Behind a truck's bulkhead hangs a safety scanner that feet and loose boards could strike. The guard must take those knocks, and a person's weight of about 1 kN, without touching the scanner. From the bulkhead's rear face and the floor: the scanner is 80 mm square, centred 175 mm behind, and its body spans 119 to 174 mm up. It looks out level at 100 mm, and nothing may hang below 130 mm in its view. A separate bumper on the bulkhead, 25 to 88 mm up, takes the knocks below that view. The scanner is lowered in from above for service. The bulkhead is thin sheet, backed from the front by a deck 293 to 305 mm up. The fork carriage passes 70 mm to one side of the scanner's axis, and only 50 mm from 275 mm behind; the pallet begins 286 mm behind. One a truck, 20 a year.

The guard has to be strong at its roots and open above and below. A hoop of 4 mm S355, laser cut flat and rolled at its two corners, goes round the scanner and is welded to the bulkhead.

Inside it is 92 wide, 6 clear of the scanner on each side, and its nose is 17 clear. The corners have 32 mm inside radius. The lower edge is 135 up, above the view.

Round the nose the band is 70 high. Toward the bulkhead its top edge rises to 305, because thin sheet alone would bend there; the deck behind it takes the pull. With 1 kN on the nose, the stress where the band starts to rise is 1,000 x 71 / 6,533 = 11 MPa. Stiffness against side knocks decides the thickness more than this load does. The open top lets the scanner out.

The model, in OpenSCAD:

```openscad
// Scanner guard.

$fn = 96;
eps = 0.01;

SIGHT_TOP = 135;
DECK_Z = 305;
REAR_REACH = 175;
// thickness; then, inside: half the width, the nose from the scanner's axis, the corner radius
HOOP_T = 4;
HOOP_HALF = 46;
HOOP_NOSE = 57;
HOOP_R = 32;
HOOP_TOP = 205;

run_out = REAR_REACH - 10;

// The area within the hoop's inside face, grown by some thickness, from x = start to the nose.
module hoop_area(start, grow = 0) {
    half = HOOP_HALF + grow;
    r = HOOP_R + grow;
    hull() {
        translate([start, -half])
            square([1, 2 * half]);
        for (side = [-1, 1])
            translate([REAR_REACH + HOOP_NOSE - HOOP_R, side * (half - r)])
                circle(r);
    }
}

// A U from the bulkhead round the rear scanner.
module hoop_section() {
    difference() {
        hoop_area(0, HOOP_T);
        hoop_area(-eps);
    }
}

difference() {
    translate([0, 0, SIGHT_TOP])
        linear_extrude(DECK_Z - SIGHT_TOP)
            hoop_section();
    rotate([90, 0, 0])
        linear_extrude(4 * HOOP_HALF, center = true)
            polygon([
                [15, DECK_Z],
                [run_out, HOOP_TOP],
                [2 * REAR_REACH, HOOP_TOP],
                [2 * REAR_REACH, DECK_Z + eps],
                [15, DECK_Z + eps]
            ]);
}
```
